Design the housing round a flexure mechanism; 300 a year. Datum: centre of the flange face it stands on, y to the rear.

- Mechanism plate: 5 mm thick, x ±20.75, y -20.75 to 21, corners cut 8 mm at 45°. Its rear edge must bear on your wall. Your part also holds it 1 mm above the flange. M2 screws pass at (±17.7, -12.7) and (±8.4, 19.1).
- Parts of the plate that move: |x| to 18.5 for y -10.5 to 11; |x| to 15.3 forward to y -19.1, narrowing to 12.8 there; behind, from 17.7 at y 12.6 to 13.7 at y 16.8. Nothing may touch them from below.
- Cable entry: 30.6 mm wide, at the rear from z = 6 up, lowered in with the plate.
- M2.5 earth screw: rear centre, z = 3.5. It threads into the plate, and must earth your part and the flange too: the piezo stacks inside run at 120 V.
- Platform underside: z = 15, needing a gap of 0.4 to 0.7.
- Table bolts: 10 mm heads on a 50 mm square, fitted from above.

One milled piece of 6061-T6, anodised black, does the job: 45 mm square and 14.5 high, which leaves 0.5 mm under the platform.

The pocket is 42 mm across, with 1.5 mm walls. It clears the plate by 0.25 mm at the front and sides and meets it at the rear. Its corners have a 3 mm radius for the cutter.

The floor is 1 mm thick and stays only as a rim that the four screws clamp. A large window opens it under everything that moves.

An uncut corner would stand 3.5 mm from a table bolt's centre, where the head needs 5. The corners are therefore scalloped 5.5 mm deep with a 3.5 mm radius, which leaves 1.45 mm of wall to the pocket.

The rear notch is 31 mm wide, 0.2 mm clear on each side, and open at the top so that wired parts drop in. Below it, a 2.7 mm hole passes the earth screw. Anodising insulates, so all seats are masked from it: the underside, the top of the floor, and the rear wall inside and round this hole outside. Bare metal then earths housing and flange.

CAD program (OpenSCAD, mm):

```openscad
// Body.

$fn = 96;
eps = 0.01;

CLEAR_2 = 2.2;
CLEAR_2_5 = 2.7;
FLANGE_T = 4;
BODY = 45;
BODY_H = 14.5;
NOTCH = 5.5;
NOTCH_R = 3.5;
WALL = 1.5;
POCKET_CORNER = 8;
POCKET_R = 3;
FLOOR = 1;
WINDOW_R = 1.7;
WINDOW_SIDE = [[12.8, -19.6], [15.6, -16.8], [15.6, -10.7], [20.4, -10.7], [20.4, 11.8], [15, 17.2]];
WINDOW_PLAN = concat(
    WINDOW_SIDE,
    [for (i = [len(WINDOW_SIDE) - 1 : -1 : 0]) [-WINDOW_SIDE[i][0], WINDOW_SIDE[i][1]]]
);
REAR_BAR_Y = 19.1;
FRAME_SCREWS = [for (p = [[17.7, -12.7], [8.4, REAR_BAR_Y]], side = [-1, 1]) [side * p[0], p[1]]];  // clamp flange, floor and XY flexure together
XY_T = 5;
BRACKET_L = 30.6;
CLAMP_PLAY = 0.2;
XY_Z = FLANGE_T + FLOOR;
XY_MID = XY_Z + XY_T / 2;
Z_Z = XY_Z + XY_T;


// Outline of body and platform.
module notched_square() {
    difference() {
        square(BODY, center = true);
        for (x = [-1, 1], y = [-1, 1])
            translate([x * BODY / 2, y * BODY / 2])
                offset(r = NOTCH_R)
                    square(2 * (NOTCH - NOTCH_R), center = true);
    }
}

module octagon(size, corner, radius) {
    offset(r = radius) offset(delta = -radius)
        hull() {
            square([size, size - 2 * corner], center = true);
            square([size - 2 * corner, size], center = true);
        }
}

// Rounds outer and inner corners alike.
module filleted(points, radius) {
    offset(r = -radius) offset(delta = radius)
        offset(r = radius) offset(delta = -radius)
            polygon(points);
}

module body_pocket() {
    octagon(BODY - 2 * WALL, POCKET_CORNER, POCKET_R);
}

module body() {
    difference() {
        linear_extrude(BODY_H) notched_square();

        translate([0, 0, FLOOR])
            linear_extrude(BODY_H) body_pocket();

        translate([0, 0, -eps])
            linear_extrude(FLOOR + 2 * eps) filleted(WINDOW_PLAN, WINDOW_R);

        for (p = FRAME_SCREWS)
            translate([p[0], p[1], -eps])
                cylinder(d = CLEAR_2, h = FLOOR + 2 * eps);

        // the cable entry slides into this notch from above
        translate([-BRACKET_L / 2 - CLAMP_PLAY, BODY / 2 - NOTCH, Z_Z - CLAMP_PLAY - FLANGE_T])
            cube([BRACKET_L + 2 * CLAMP_PLAY, 2 * NOTCH, BODY_H]);

        translate([0, BODY / 2 + eps, XY_MID - FLANGE_T])
            rotate([90, 0, 0])
                cylinder(d = CLEAR_2_5, h = WALL + 2 * eps);
    }
}

body();
```
